Air pushes this piston from either side in turn, and one ring must seal both ways.

- Groove: 16.4 mm root, 2.5 mm wide, in a one-piece piston with a 19.7 mm rim.
- Bore: 20 mm, anodised and greased.
- On its way in, the fitted seal passes a 20.7 mm bore with a drilled hole in it, which it must not touch.
- 1 to 10 bar, up to 500 mm/s, -20 to 80 °C.
- Low drag: at 1 bar the whole cylinder has only 24 N of pull.
- 8,000 a year; no PTFE or silicone.

A solid ring squeezed hard enough to seal would drag at 1 bar. I use thin lips that the air itself presses outward, one facing each chamber, on a common base.

The material is nitrile of 70 Shore A, compression moulded, which stretches over the rim: from 16.2 mm inside to 19.7 mm is 22%. In the groove it stays 1% stretched and sits tight on the root. The lips are moulded to 20.4 mm and stand at 20.6 mm on the piston, so they clear the 20.7 mm bore and press only in the 20 mm one.

Each lip is 0.55 mm thick at its end face, with a V beneath it for the air. The waist between them is 19.5 mm, so the mould's parting line there never touches the bore. The 2.3 mm width leaves 0.2 mm in the groove.

The model, in CadQuery:

```python
"""Piston seal."""

import cadquery as cq

BORE_D = 20  # H8
SEAL_GROOVE_D = 16.4
SEAL_W, SEAL_STEM_W = 2.3, 0.8
SEAL_STRETCH, SEAL_SQUEEZE = 0.1, 0.2  # a side, on the groove's root and in the bore
SEAL_BASE_T, SEAL_WAIST_D = 0.8, 19.5
SEAL_LIP_T, SEAL_EDGE = 0.55, 0.25  # the lip's end face, and its bevel up to the sealing edge
SEAL_V_W = 0.25  # width at the bottom of the V under each lip

root, edge, end, stem = SEAL_GROOVE_D / 2 - SEAL_STRETCH, BORE_D / 2 + SEAL_SQUEEZE, SEAL_W / 2, SEAL_STEM_W / 2
base, tip = root + SEAL_BASE_T, edge - SEAL_EDGE

seal = (
    cq.Workplane("XZ")
    # The front half: base ring, the V that the air enters, and the lip
    .polyline([(root, 0), (root, end), (base, end), (base, stem), (base + SEAL_V_W, stem), (tip - SEAL_LIP_T, end),
               (tip, end), (edge, end - SEAL_EDGE), (SEAL_WAIST_D / 2, 0)])
    .close()
    .revolve(360, (0, 0, 0), (0, 1, 0))
    .mirror("XY", union=True)
)

result = seal
```
